A robot's turning column finds its home position when a flag enters a slotted optical switch. The flag rides on the lower end of a cable tube that turns with the column.

1. Tube: 27 mm outside, 2 mm wall. Datum is its lower end, on its axis.
2. Switch: fixed, with its slot open toward the tube. The slot is 6 mm high, centred 2 mm above the datum, and runs from 55.5 to 64.5 mm radius. The flag must fill at least 5 mm of that depth and touch nothing.
3. The home angle is set at assembly, from the side, and must then hold.
4. A rotating shaft end lies 15 mm above the datum. Elsewhere the flag may sweep a 68 mm radius.
5. Motion: ±170° at up to 235°/s, with no outside load.
6. 200 are needed a year.

Two things matter here: a thin arm at the right height, and a grip that can be set to any angle. One piece milled from 6061 flat bar gives both without a joint that could slip.

The arm is 2 mm thick and 8 mm wide. In the 6 mm slot it has 2 mm above and below. Its tip reaches 62 mm radius, so it fills 6.5 mm of the slot's depth and stops 2.5 mm short of the bottom.

The collar is 39 mm across and 9 mm high, bored 27.06 mm to slide on the tube. Its wall of about 6 mm gives an M4 set screw full thread. The screw hole lies a quarter turn from the arm, at half the collar's height. With the arm's underside 1 mm above the tube's end, the collar's top stays 5 mm below the rotating shaft.

The part in CadQuery (millimetres):

```python
"""Turn flag. z = 0 is the arm's underside, 1 mm above the tube's lower end."""

import cadquery as cq

LEAD_IN = 0.5
TUBE_SEAT = 27.06
TURN_FLAG_T = 2
TURN_FLAG_R = 62
COLLAR_D = 39
COLLAR_H = 9

arm = cq.Workplane("XY").box(TURN_FLAG_R, 8, TURN_FLAG_T, centered=(False, True, False))
outline = (
    cq.Workplane("XY")
    .circle(COLLAR_D / 2)
    .extrude(TURN_FLAG_T)
    .union(arm.translate((-TURN_FLAG_R, 0, 0)))
    .edges("|Z")
    .filter(lambda e: e.Center().x < 0)
    .fillet(3.5)
)

flag = outline.union(cq.Workplane("XY").circle(COLLAR_D / 2).extrude(COLLAR_H))

# A seat with a lead-in.
flag = (
    flag.faces(">Z")
    .workplane(origin=(0, 0, 0))
    .hole(TUBE_SEAT)
    .faces(">Z")
    .edges(cq.selectors.RadiusNthSelector(0))
    .chamfer(LEAD_IN)
)

# M4 through the collar's -y wall
flag = flag.cut(
    cq.Workplane("XZ", origin=(0, 0, COLLAR_H / 2)).circle(4 / 2).extrude(COLLAR_D)
)

result = flag
```
